- Flat link from the knee drive's housing to the shank of a powered leg. Datum: knee axis, x down the shank; both neighbours' faces lie in one plane.
- Housing: 93 mm across, with a centring spigot 60 mm across and 4 high; a 56 mm brake stands on it. Seven M5 screws on an 82 mm circle, at 22.5° and every 45° from there, with the place at 202.5° left empty.
- Shank block: from x = 67 to 124, 48 mm wide at its upper end and 70 from x = 89; the link enters the shank's cover there through an opening 50 mm wide; four M8 threads at x = 91 and 113, y = ±15.
- The link swings in a 16 mm slot in the knee's cover, whose inside has a radius of at most 52.5 mm in front and below, a little less toward the outer face. Behind the knee the slot runs on to 51 mm above the axis, and the cover's inside there lies up to 68 mm from the axis. No finger may get in.
- An 8 mm cable and leads of 3, 2 and 2 mm run down the middle, over the outer face. The 3 mm lead leaves the housing at x = 32.
- Torque: up to 130 N m, held by the knee's brake.
- 200 a year.

Cable and link have to share a 16 mm slot, so the cable must lie in the metal. The link is 12 mm thick, which leaves 4 mm of play in the slot. A groove 12 mm wide and 8.5 deep takes the 8 mm cable with the leads beside it. It widens to 18 mm near the drive, where the cable swings in, and goes right through where the motor lead comes up. Two M3 threads hold a cleat.

The eye has a radius of 50 mm, so it fills the cover's slot in front and below, with at most 2.5 mm of air. Behind the knee the cover stands further out: with the leg straight, up to 18 mm stays open at the slot's upper end, where a finger gets in and the neck crushes it as the knee bends. A larger eye can't close it, for it would strike the cover's front. So the cover's designer is asked to hollow the back of the cover's outer half, which begins 46 mm inward of the link, to the same 52.5 mm inside radius all along the slot. The shoulder above it must stay 25 mm clear of both the neck and the shank's cover at the full bend of 112°, so the hollow runs out some 90 mm above the axis. The eye is drawn for that cover, and then leaves at most 2.5 mm of air all along the slot; link and cover aren't to be made without the hollow. The eye's 60 mm bore sits on the spigot and lets the brake through.

The cover's inner half can't be hollowed like this, as the knee's plate still reaches 39 mm behind the axis there at 60 mm above it. At the full bend the shank's cover comes within about 6 mm of that half, and can crush a finger between the two covers. No shape of this link cures that: the lead engineer has to choose between a lower stop for the knee and a guard between the covers.

The neck is 48 mm wide. Its weakest section is at the first pair of M8 screws, with 1,610 mm³ left: 130 N m gives 81 MPa, easy for 7075-T6. The piece is milled from plate. Screw heads are sunk, M5 by 5.5 mm and M8 by 8, and 7 mm radii join neck and eye.

The model, in CadQuery:

```python
"""Shank link. Its eye fills the slot in the knee's shell, whose back is to be hollowed round it."""

import cadquery as cq

TRUNK_CABLE = 8
CABLE_WAY = TRUNK_CABLE + 0.5
NECK_T = 12
NECK_R = 48
NECK_W = 48
KNEE_SHUTTER_R = 50
LINK_GROOVE, CLEAT_AT, CLEAT_SCREWS = 12, 102, (-10, 10)   # the trunk cable lies beside the drive's three leads on the shank link, under a cleat
SPACER_BOLTS = [(x, y) for x in (91, 113) for y in (-15, 15)]
SPACER_SPAN = (67, 124)
BOLT_R = 41
LEAD_R = 32.25
CLEAR = {3: 3.4, 4: 4.5, 5: 5.5, 6: 6.6, 8: 9, 10: 11, 12: 13}
SINK = {3: 6.5, 4: 8, 5: 10, 6: 11, 8: 14, 10: 18}
LEAD_IN = 0.5


def oblong(xs, width, r, floor):
    """A round-cornered block along the x axis, from floor up to the link's top."""
    return (
        cq.Workplane("XY", origin=(xs[0], -width / 2, floor))
        .box(xs[1] - xs[0], width, NECK_T - floor, centered=False)
        .edges("|Z")
        .fillet(r)
    )


def neck(r, reach):
    """The flat link on a drive's housing, still without its holes and groove."""
    arm = (
        cq.Workplane("XY", origin=(0, -NECK_W / 2, 0))
        .box(reach, NECK_W, NECK_T, centered=False)
        .edges("|Z and >X")
        .fillet(5)
    )
    return (
        cq.Workplane("XY")
        .circle(r)
        .extrude(NECK_T)
        .union(arm)
        .edges("|Z")
        .filter(lambda e: abs(abs(e.Center().y) - NECK_W / 2) < 0.01 and e.Center().x < NECK_R)
        .fillet(7)
    )


link = (
    neck(KNEE_SHUTTER_R, SPACER_SPAN[1])
    .faces(">Z")
    .workplane(origin=(0, 0, 0))
    .hole(60)
    .edges(cq.selectors.NearestToPointSelector((0, 0, 0)))
    .chamfer(LEAD_IN)
)

link = (
    link.faces(">Z")
    .workplane(origin=(0, 0, 0))
    # One of the eight is left out: link, housing and stop ring go together in one way only.
    .polarArray(BOLT_R, 247.5, 270, 7)
    .cboreHole(CLEAR[5], SINK[5], 5.5)
    .pushPoints(SPACER_BOLTS)
    .cboreHole(CLEAR[8], SINK[8], 8)
    .pushPoints([(CLEAT_AT, y) for y in CLEAT_SCREWS])
    .hole(3)  # tapped
)

result = (
    link.cut(oblong((20, SPACER_SPAN[1] + 10), LINK_GROOVE, 4.4, NECK_T - CABLE_WAY))
    .cut(oblong((20, LEAD_R + 4), LINK_GROOVE, 4.4, 0))
    .cut(oblong((20, 60), 18, 8.9, NECK_T - CABLE_WAY))  # the cable swings into the groove here
)
```
